Please design the gear on the motor that swings a painting robot's turret. The motor hangs shaft down; all heights here are measured down from its mounting face.

- Shaft: 22 mm across, ending at 57 mm. Its key is 6 mm wide, stands 2.5 mm proud and runs from 17 to 55 mm.
- Mating gear: 80 teeth, module 2.5, 20° pressure angle, each tooth thinned 0.1 mm, lying from 38 to 58 mm. The axes are 125 mm apart, and the ratio must be 4 to 1.
- Room: a floor lies at 62 mm. Motor and gear are lowered together through a 110 mm bore.

Peak motor torque is 30 N m, at up to 2,900 rpm, with frequent reversals. The gear runs in grease and must not creep down the shaft. Quantity: 300 a year.

A ratio of 4 to 1 on an 80-tooth wheel fixes 20 teeth, and with them a 50 mm pitch circle and a 55 mm tip. That passes the 110 mm bore easily.

The teeth are 22 mm long, 1 mm past the wheel on each side, so small height errors cost no contact. At peak they carry 30 / 0.025 = 1,200 N, which is about 75 MPa at the root over the wheel's 20 mm. Constant reversals and wear still call for case-hardened 16MnCr5. Each tooth is thinned 0.1 mm, like the wheel's.

Above the teeth a 40 mm hub reaches up to 19 mm below the motor face. It gives the key a long seat and room for an M5 set screw, which presses on the key and keeps the hanging gear from sliding off. About 8 mm of steel remains between keyway and tooth root. The blank is turned, hobbed and broached, then hardened, and the bore is ground.

CAD program (CadQuery, mm):

```python
"""Swivel pinion. z runs up from the underside of the robot's base; the motor's mounting face lies at z = 384."""

import math
import cadquery as cq

EDGE = 0.5  # chamfer at the ends of the bore
SLIP = 0.04  # the keyway is this much wider than its key
SHAFT_D, KEY = 22, (6, 2.5)
MODULE, TEETH = 2.5, 20
BACKLASH = 0.1  # what each tooth is thinned by
PRESSURE_ANGLE = 20
CENTRE_GEAR_Z, SWIVEL_PINION_HUB, SWIVEL_PINION_TOP, SWIVEL_PINION_SCREW = (326, 346), 40, 365, 356
SET_SCREW = 5


def flank(module, teeth, backlash, rise):
    """(along, across) of the point on a tooth gap's involute flank that lies rise over the pitch circle."""
    pitch, angle = module * teeth / 2, math.radians(PRESSURE_ANGLE)
    roll = math.acos(min(1, pitch * math.cos(angle) / (pitch + rise)))
    half = (math.pi * module + backlash) / (4 * pitch) - (math.tan(angle) - angle) + (math.tan(roll) - roll)
    return (pitch + rise) * math.cos(half) - pitch, (pitch + rise) * math.sin(half)


def tooth_gap(module, teeth, backlash, root, tip, length):
    """One gap, with its pitch point at the origin and its mouth toward +x."""
    low, middle, high = [flank(module, teeth, backlash, rise) for rise in (-root, -0.2 * module, tip + 0.4)]
    return (
        cq.Workplane("XY")
        .moveTo(*low)
        .threePointArc(middle, high)
        .lineTo(high[0], -high[1])
        .threePointArc((middle[0], -middle[1]), (low[0], -low[1]))
        .close()
        .extrude(length)
    )


def keyway(bore, key):
    """Width and reach from the axis of a hub's keyway, for a key (width, height over the shaft)."""
    return key[0] + SLIP, bore / 2 + key[1] + 0.2


z0, z1 = CENTRE_GEAR_Z[0] - 1, CENTRE_GEAR_Z[1] + 1
width, reach = keyway(SHAFT_D, KEY)

blank = (
    cq.Workplane("XY", origin=(0, 0, z0))
    .circle(MODULE * (TEETH + 2) / 2)
    .extrude(z1 - z0)
    .faces(">Z")
    .workplane()
    .circle(SWIVEL_PINION_HUB / 2)
    .extrude(SWIVEL_PINION_TOP - z1)
    .faces(">Z")
    .workplane()
    .hole(SHAFT_D)
    .edges("%CIRCLE")
    .edges(cq.selectors.RadiusNthSelector(0))
    .chamfer(EDGE)
)

gap = tooth_gap(MODULE, TEETH, 2 * BACKLASH, 1.25 * MODULE, MODULE, z1 - z0).val()
tooth_gaps = (
    cq.Workplane("XY", origin=(0, 0, z0))
    .polarArray(MODULE * TEETH / 2, 180 / TEETH, 360, TEETH)
    .eachpoint(lambda place: gap.moved(place), useLocalCoordinates=True)
)

key_slot = cq.Workplane("XY", origin=(0, 0, z0)).box(
    reach, width, SWIVEL_PINION_TOP - z0, centered=(False, True, False)
)

# the set screw's thread opens into the keyway
set_screw = (
    cq.Workplane("YZ", origin=(0, 0, SWIVEL_PINION_SCREW))
    .circle(SET_SCREW / 2)
    .extrude(SWIVEL_PINION_HUB)
)

result = blank.cut(tooth_gaps).cut(key_slot).cut(set_screw)
```
